Each end of a crane arm's upright post, a square tube of 82.55 mm outside with 12.7 mm corner radii and 69.85 mm inside, needs a seat for a dry flanged bush of 44 mm outside diameter, 26 mm long with a 53 x 2 mm flange, that carries 17.5 kN sideways and, at the foot, 6.4 kN endways. Measured from the post's end, the bush's outer face must stand 18 mm out, and at the top a fixed friction pad, 20.3 mm across, centred 47 mm from the axis and pressed with 2.7 kN, runs on a plane 10 mm out, through 142° each way from the side opposite the arm. Beam and tie are welded to the post's arm side beside these ends; the beam's underside is level with the post's lower end, and is welded to the seat there as well. A pin is pushed up through both seats, and 600 pieces are made a year.

One turned piece in S355 can close the post, seat the bush and give the pad its track. A 69.4 mm body enters the post by 20 mm and leaves 12.7 mm of steel round the bush.

The flange is 118 mm across and 10 mm thick. The post's corners reach 53 mm from the axis, so 6 mm remains outside them for a 4 mm weld. One side is milled flat at 48 mm; at the top, this lets the welding torch in. At the end of the swing the pad's edge comes to 47.4 mm on that side, so it stays on the track.

A 58 mm hub rises 6 mm above the track and brings the bush out to its place. The pad passes it with 8 mm to spare. The 44 mm seat is bored after welding, in line with the one at the other end. A chamfer at the inner mouth gathers the pin's nose as it comes through.

CAD program (CadQuery, mm):

```python
"""Bearing housing. Closes each end of the post and seats a bush.

The origin is on the axis in the track's plane, 10 mm out from the post's end; +z points out of the post.
The flat, at -x, faces the arm at the top. At the foot it faces away, and the beam lies on the flange's round side.
"""

import cadquery as cq

EDGE_BREAK = 0.5
PIVOT_D = 40
BUSH_WALL = 2
BUSH_SEAT = PIVOT_D + 2 * BUSH_WALL  # H7
TRACK_D = 118  # the flange, at the top the friction pad's track; 110 leaves no land for the fillet at the post's corners
TRACK_T = 10
TRACK_FLAT = 48  # from the axis: at the top, lets the torch at the tie's seams under the flange
HOUSING_D = 69.4  # inside the post
HOUSING_L = 30  # from the track
HOUSING_LEAD = 3  # gathers the pin's nose inside the post
HUB_D = 58  # brings the bush out to its place; both hubs are faced to length after welding
HUB_H = 6


housing = (
    cq.Workplane("XY")
    .circle(TRACK_D / 2)
    .extrude(-TRACK_T)
    .faces(">Z")
    .workplane()
    .circle(HOUSING_D / 2)
    .extrude(-HOUSING_L)
    .faces("<Z or >Z")
    .edges()
    .chamfer(EDGE_BREAK)
    .faces(">Z")
    .workplane()
    .circle(HUB_D / 2)
    .extrude(HUB_H)
)
for end, lead in ((">Z", BUSH_WALL), ("<Z", HOUSING_LEAD)):
    housing = housing.faces(end).workplane().cskHole(BUSH_SEAT, BUSH_SEAT + 2 * lead, 90)

beyond_flat = (
    cq.Workplane("YZ", origin=(-TRACK_FLAT, 0, 0))
    .rect(TRACK_D, TRACK_D)
    .extrude(-TRACK_D)
)

result = housing.cut(beyond_flat)
```
